On each side of a multirotor's landing frame, one member ties the front leg to the rear leg at half height and carries the ends of two battery-rack bearers. Measured from its middle, the legs are round tubes of 35 mm whose axes cross its level at x = ±309.4, leaning toward each other by 7.4° as they rise and inward by 9°, and the bearers, 30 mm wide, lie across its top at x = ±235. A 2 g landing puts 320 N on it at each bearer and 1,005 N up each foot, 51 mm further out than the leg's axis at this level; everything is welded and stands in the weather, and 40 are needed a year.

Both loads bend this member in the vertical plane, so I stand a 20 x 40 tube with 2 mm walls on edge. The foot's force gives 1,005 N × 51 mm = 51 N m at the joint, and a bearer adds at most 24 N m. Together that is about 35 MPa, well under the 110 MPa or so at which welded 6061 yields.

The 20 mm width is less than the leg's 35 mm, so each end lands wholly on the leg's round side. The ends are coped to the leg's diameter along its true lean, in both directions. That gives a close joint for TIG welding all round.

The tube is sawn from stock before coping. It needs no bolt holes, because the bearers are welded to its flat top. But the welds at its two ends would seal it: heated air would blow out through the last of the weld, and water that later got in through a flaw would stay. So a 3 mm hole goes through the underside at mid-length, clear of the welds. It is drilled before the tube is welded in.

The part in CadQuery (millimetres):

```python
"""Waist side tube."""

import math
import cadquery as cq

HUB_Z = 995
SKID_D = 31.75
SKID_Y = 490
LEG_D = 35
LEG_X = 360
LEG_SPLAY = 9
SHOE_T = 3
TOP_X = 235
TOP_H = 30
TOP_Z = HUB_Z - TOP_H
WAIST_Z, WAIST_W, WAIST_H, WAIST_T = 400, 20, 40, 2
WAIST_VENT = 3  # lets out the air that welding heats, and later any water


def sin(degrees):
    return math.sin(math.radians(degrees))


def cos(degrees):
    return math.cos(math.radians(degrees))


def tan(degrees):
    return math.tan(math.radians(degrees))


LEG_W = (TOP_Z - SKID_D / 2) / cos(LEG_SPLAY)  # from the skid's axis to the top frame, in the plane of a pair of legs
LEG_RAKE = math.degrees(math.atan2(LEG_X - TOP_X, LEG_W))
SHOE_TOP = SKID_D / 2 + SHOE_T


def leg_at(z):
    """x and y of the front left leg's axis at height z."""
    w = (z - SKID_D / 2) / cos(LEG_SPLAY)
    return LEG_X - w * tan(LEG_RAKE), SKID_Y - w * sin(LEG_SPLAY)


WAIST_X, WAIST_Y = leg_at(WAIST_Z)
LEG_L = (LEG_W - SHOE_TOP) / cos(LEG_RAKE)


def leg(end):
    """A left leg's outside, in the frame of the waist tube."""
    return (
        cq.Workplane("XY")
        .circle(LEG_D / 2)
        .extrude(LEG_L)
        .rotate((0, 0, 0), (0, 1, 0), -end * LEG_RAKE)
        .translate((end * (LEG_X - SHOE_TOP * tan(LEG_RAKE)), 0, SHOE_TOP))
        .rotate((0, 0, 0), (1, 0, 0), LEG_SPLAY)
        .translate((0, SKID_Y - WAIST_Y, SKID_D / 2 - WAIST_Z))
    )


def box_tube(w, h, wall, length):
    """Lies along x about its middle."""
    bore = cq.Workplane("XY").box(length, w - 2 * wall, h - 2 * wall).edges("|X").fillet(0.5)
    return cq.Workplane("XY").box(length, w, h).edges("|X").fillet(wall + 0.5).cut(bore)


tube = box_tube(WAIST_W, WAIST_H, WAIST_T, 2 * WAIST_X - LEG_D / 2)
for end in (-1, 1):
    tube = tube.cut(leg(end))

# through the underside only
vent = cq.Workplane("XY", origin=(0, 0, -WAIST_H / 2)).circle(WAIST_VENT / 2).extrude(2 * WAIST_T, both=True)

result = tube.cut(vent)
```
